Four hundred a year are needed of the piece that closes each wing tip of a camera drone and carries the upright fin. From the nose tip (y up from the chord plane, z aft) it lies between 0.8 mm skins, inboard of the fin's flat face at x 1394, where the chord is 221 mm from z 897; the outer surfaces are Bézier curves with points at 0, 0, 10, 30, 60 and 100 % of the chord, heights of 0, 3.5, 9.5, 11.9, 4.6 and 0 % above and 0, 2.9, 3.4, 3.3, 4.2 and 0 % below, each with 0, 0.14, 0.28, 0.42, 0.56 and 0.7 mm added for a trailing edge 1.4 mm thick, and the fin brings three M3 screws at z/y 935/4, 995/5 and 1040/3 and a 3 mm pin, 12 long, at 965/5, half of it in the fin. Air pushes the fin sideways with 8 N, 49 mm above the chord plane, it gets knocked on landing, and dealers change it.

Plywood, laser-cut, suits a flat piece that is glued to both skins all round: it is light, needs no tool and glues well.

It is 6 mm thick. That holds half the 12 mm pin and takes M3 tee nuts with a 5 mm barrel, glued in from the inside. Their flanges spread the pull over the wood, and a dealer can change the fin often without wearing out a thread.

About the fin's lower edge, 7 mm below the chord plane, the side load makes 8 × 56 = 448 N mm. The screws resist it about 11 mm above that edge, so they share some 41 N.

The holes are 4.4 mm for the nuts' barrels and 3.1 for the pin, which places the fin. The outline keeps at least 0.08 mm from the skins for glue and stops at 1.5 and 94 % of the chord, where the section becomes too thin to fill. The laser cuts the edge square, but the leading edge runs 3 mm aft across the rib's thickness. Under the upper skin the gap at the inboard face therefore opens to 0.9 mm at a tenth of the chord and to about 3 mm at the front end, so the glue there must be a thick, gap-filling bead.

The part in FreeCAD (millimetres):

```python
"""Tip rib. y and z are the brief's; x is 0 at the middle of its thickness, which sits at x 1391 in the wing."""

import FreeCAD as App
import Part
from FreeCAD import Vector
from math import comb, hypot, sqrt

TOP = 1
BELLY = -1
TIP_X, ROOT_X = 1400, 186
APEX_Z, TIP_Z = 175, 900
CENTRE_CHORD, TIP_CHORD = 445, 220
SWEEP = (TIP_Z - APEX_Z) / TIP_X
AIRFOIL = {TOP: (0, 3.5, 9.5, 11.9, 4.6, 0), BELLY: (0, 2.9, 3.4, 3.3, 4.2, 0)}  # control heights in % of the chord
EDGE_HALF = 0.7  # half the trailing edge
SKIN, SHELL = 0.8, 1.1
SEAM = 0.4
FIN_T = 6
PANEL_X = (ROOT_X + SEAM, TIP_X - FIN_T)
GLUE = 0.08
ROOT_RIB_T = 4
TIP_RIB_T = 6
SPAR_X = (PANEL_X[0] + ROOT_RIB_T, PANEL_X[1] - TIP_RIB_T)
FIN_NUT = [(1.5, -1), (4.5, -1), (4.5, 0), (2.1, 0), (2.1, 5), (1.5, 5)]
FIN_SCREWS, FIN_PIN = [(935, 4), (995, 5), (1040, 3)], (965, 5)  # z and y


def chord(x):
    return CENTRE_CHORD + (TIP_CHORD - CENTRE_CHORD) * abs(x) / TIP_X


def chord_z(x, part):
    return APEX_Z + SWEEP * abs(x) + part * chord(x)


def airfoil_poles(x, side, depth, land=SKIN):
    """Control points of one face of the wing at x, depth under the outside."""
    nose, tail = chord_z(x, 0) + depth * hypot(1, SWEEP), chord_z(x, 1)
    return [Vector(x, side * (h * chord(x) / 100 + EDGE_HALF * k / 5 - (0, *[depth] * 4, min(depth, land))[k]), nose + (tail - nose) * k * (k - 1) / 20) for k, h in enumerate(AIRFOIL[side])]


def wing_point(x, z, side, depth=0.0):
    poles = airfoil_poles(x, side, depth)
    t = sqrt((z - poles[0].z) / (poles[-1].z - poles[0].z))
    return Vector(x, sum(comb(5, k) * t**k * (1 - t) ** (5 - k) * p.y for k, p in enumerate(poles)), z)


def spline(points):
    curve = Part.BSplineCurve()
    curve.interpolate(points)
    return curve.toShape()


def between(top, belly):
    """The face at x 0 between two curves through points, given as z and y."""
    top = [Vector(0, y, z) for z, y in top]
    belly = [Vector(0, y, z) for z, y in belly]
    return Part.Face(Part.Wire([
        spline(top),
        Part.LineSegment(top[-1], belly[-1]).toShape(),
        spline(belly),
        Part.LineSegment(belly[0], top[0]).toShape(),
    ]))


def room(spots, side):
    """The nearest height of the skin's inside over these (x, z), less the glue line."""
    return side * (min(side * wing_point(x, z, side, SKIN if x > ROOT_X else SHELL).y for x, z in spots) - GLUE)


def rib_outline(x, t, z0=None, z1=None):
    z0, z1 = z0 or chord_z(x, 0.015), z1 or chord_z(x, 0.94)
    zs = [z0 + (z1 - z0) * (k / 16) ** 1.8 for k in range(17)]
    return between(*([(z, room([(x - t / 2, z), (x + t / 2, z)], side)) for z in zs] for side in (TOP, BELLY)))


def hole(spot, radius):
    """A cylinder through the rib at z and y."""
    z, y = spot
    return Part.makeCylinder(radius, TIP_RIB_T, Vector(-TIP_RIB_T / 2, y, z), Vector(1, 0, 0))


outline = rib_outline(SPAR_X[1] + TIP_RIB_T / 2, TIP_RIB_T)
rib = outline.translated(Vector(-TIP_RIB_T / 2, 0, 0)).extrude(Vector(TIP_RIB_T, 0, 0))
for spot in FIN_SCREWS:
    rib = rib.cut(hole(spot, FIN_NUT[3][0] + 0.1))
rib = rib.cut(hole(FIN_PIN, 3.1 / 2))

result = rib
Part.show(result)
```
